- Upright inner wall of a welded steel machine column. It ties the column's two side plates together and forms one side of the shaft in which a counterweight runs.
- The side plates are 12 mm and 6 mm thick, with 268 mm between their inner faces. Both stand on a base plate, and their tops are 2,935.5 mm above it.
- Both side plates have slots 9 mm wide and 60.4 mm long, centred 375.5, 1,075.5, 1,775.5 and 2,475.5 mm above the base plate. One long edge of each slot sets the wall's place.
- The counterweight's wheels roll on the wall's face, so nothing may stand proud of it.
- Load: about 0.8 kN of shear from side plate to side plate when the column brakes.
- Indoors. 80 a year.

The wall has to hold two plates 268 mm apart over almost 3 m and leave a clean face for wheels. Stress hardly matters: 800 N over 268 x 6 mm is 0.5 MPa. I choose 6 mm S235 because it welds readily to the side plates and stays flat enough to handle at this length.

It is one laser-cut blank, 280 x 2,935.5 mm over its tabs and 268 mm wide between them, with no bends or holes. Four tabs on each long edge, 60 mm long and 6 mm deep, enter the slots. They leave 0.2 mm at each end and set the height without a fixture. In the 6 mm plate they end flush with the outside. In the 12 mm plate they stop halfway, which leaves a pocket for weld. The slots are 3 mm wider than the tabs, so the wall is pushed against the locating edge and weld fills the rest. Paint goes on after welding.

CAD program (CadQuery, mm):

```python
"""Web plate."""

import cadquery as cq

WELD_STOCK = 0.5
FLANGE_T = 25 - WELD_STOCK
GUIDE_Y, GUIDE_T, CORE_T, BACK_Y = 92, 12, 6, 372
CORE_H = 2960
WEB_TABS = (400, 1100, 1800, 2500)
TAB_L = 60
GUIDE_BACK = GUIDE_Y + GUIDE_T
WEB_W = BACK_Y - GUIDE_BACK

plate = (
    cq.Workplane("YZ")
    .rect(WEB_W, CORE_H - FLANGE_T, centered=False)
    .extrude(CORE_T)
    .pushPoints([(WEB_W / 2, z - FLANGE_T) for z in WEB_TABS])
    .rect(WEB_W + 2 * CORE_T, TAB_L)
    .extrude(CORE_T)
)

result = plate
```
